Each wheel of a 2.4 kg model truck turns on one of these. Zero is the centre of the drive joint; outward is positive.

Inboard, a drive shaft arrives with a 5.5 mm ball and a 2 x 9 mm cross pin centred at zero. Behind the ball its neck is 2.8 mm thick, up to 6.5 mm from zero. It swings to 35° and must drive at every angle. Two ball bearings carry your part: 10 x 15 x 4 from −3 to +1, and 5 x 10 x 4 from 11 to 15. A 0.3 mm shim follows. A wheel hexagon with a 5.1 mm bore sits from 15.5 to 20.5, driven by a 2 x 10 mm cross pin at 16.5. The wheel is clamped by an M4 locknut, 5 mm high, from 23.5.

Landing load is 120 N at the wheel's middle, at 22. Torque reaches 1.6 N m. It lives in mud and wet. We use 40,000 a year.

The bearings set a stepped shape: a 10 mm cup inboard, then 5 mm, then an M4 thread to 30 mm. Heading forms these steps with little waste, and the thread is rolled. The steel is 42CrMo4, hardened, with ground bearing seats.

The cup has a 5.7 mm socket and a 2.5 mm slot for the shaft's pin. The inner bearing sits around the slot, so the 9 mm pin cannot slide out sideways. The mouth flares to 8.9 mm, which lets the shaft swing to 35°. A 12 mm lip stops the bearing.

The weakest section is the 2.1 mm cross hole. There 120 N × 5.5 mm acts on about 4.7 mm³ when the hole lies upright, 140 MPa. At the outer bearing 120 N × 9 mm on a full 5 mm section gives 88 MPa. The 1.6 N m adds about 100 MPa of shear at the hole and 65 MPa at the bearing, which makes about 220 and 143 MPa combined. Both are low for this steel at 35 HRC.

The part in CadQuery (millimetres):

```python
"""Stub axle."""

import cadquery as cq

HEX_TO = 20.5
HUB_BEARINGS = (-3, 11)
AXLE_PIN = 16.5
AXLE_END = 30
CUP_D = 10
SLOT_W = 2.5
AXLE_MOUTH, AXLE_FLOOR, AXLE_LIP, AXLE_FLARE = -3.8, 2.8, 12, (8.9, 2.3)  # the drive pin lies 3.8 deep; the mouth flares for 35 degrees of the shaft
HALF_SOCKET = 5.7


def spun(profile):
    """A profile of (radius, height), closed along the Z axis and turned about it."""
    points = [(0, profile[0][1]), *profile, (0, profile[-1][1])]
    return cq.Workplane("XZ").polyline(points).close().revolve(360, (0, 0), (0, 1))


STUB_AXLE = [(1.5, AXLE_END), (2, AXLE_END - 0.5), (2, HEX_TO - 0.2), (2.2, HEX_TO - 0.2), (2.5, HEX_TO - 0.5), (2.5, HUB_BEARINGS[1] - 0.3), (3.2, HUB_BEARINGS[1] - 1), (3.2, 6), (CUP_D / 2 - 0.5, 5.4), (CUP_D / 2, 4.9),
             (CUP_D / 2, HUB_BEARINGS[0]), (AXLE_LIP / 2, HUB_BEARINGS[0]), (AXLE_LIP / 2, AXLE_MOUTH)]
AXLE_SOCKET = [(AXLE_FLARE[0] / 2, AXLE_MOUTH), (HALF_SOCKET / 2, AXLE_MOUTH + AXLE_FLARE[1]), (HALF_SOCKET / 2, AXLE_FLOOR)]
AXLE_SLOT = 3.6
AXLE_PIN_HOLE = 2.1

slot = (
    cq.Workplane("XY", origin=(0, 0, AXLE_MOUTH))
    .rect(2 * CUP_D, SLOT_W)
    .extrude(AXLE_SLOT - AXLE_MOUTH)
)
pin_hole = (
    cq.Workplane("YZ", origin=(0, 0, AXLE_PIN))
    .circle(AXLE_PIN_HOLE / 2)
    .extrude(3, both=True)
)

result = spun(STUB_AXLE).cut(spun(AXLE_SOCKET)).cut(slot).cut(pin_hole)
```
